Two parallel arms carry the levelling head behind a concrete screed robot. This part is the straight length between the pivot eyes of one arm.

- The pivot pins of an arm stand 330 mm apart.
- Each eye is a plate 25 mm thick. It ends 35 mm from its pin in a face 50 mm high, and is welded on there.
- A 40 mm square cross tube joins the two arms. It is welded to the inner side, with its middle 105 mm from the rear pin.
- If the blade snags, the rear pin loads the arm with 9 kN lengthwise and 5.2 kN crosswise in the vertical plane. The cross tube takes the bending.
- Rain, slurry, washing; painted after welding.
- Yearly need: 200.

The crosswise load bends the arm most at the cross tube: 5.2 kN × 105 mm = 546 N·m. The bending is vertical, so the section should stand on edge.

A rectangular tube of 25 × 50 × 2.5 mm matches the eyes' faces and can be welded to them all round without a step. In it the moment makes 134 MPa and the lengthwise pull 27, together about 160 MPa. S235 yields at 235. A flat side also gives the cross tube a plain seat.

The length is 330 - 2 × 35 = 260 mm, sawn square at both ends. The eyes shut the tube when they are welded on, so a 4.5 mm vent is drilled in the middle of the underside. There it lets the air out during welding, lies away from the most stressed section, and doesn't catch rain.

CAD program (CadQuery, mm):

```python
"""Arm tube. The origin lies on the axis of the arm's front pin, and +y is forward."""

import cadquery as cq

VENT = 4.5  # in closed tubes
THIN_WALL = 2.5
ARM_L = 330
ARM_W = 25
ARM_H = 50
ARM_EYE_L = 35


def hollow_section(width, height, wall, start, end):
    """Cold-formed rectangular tube."""
    plane = cq.Workplane("XZ", origin=(0, end, 0))
    outer = plane.rect(width, height).extrude(end - start).edges("|Y").fillet(1.5 * wall)
    inner = (
        plane.rect(width - 2 * wall, height - 2 * wall)
        .extrude(end - start)
        .edges("|Y")
        .fillet(0.5 * wall)
    )
    return outer.cut(inner)


arm = hollow_section(ARM_W, ARM_H, THIN_WALL, ARM_EYE_L - ARM_L, -ARM_EYE_L)
vent = cq.Workplane("XY", origin=(0, -ARM_L / 2, 0)).circle(VENT / 2).extrude(-ARM_H)

result = arm.cut(vent)
```
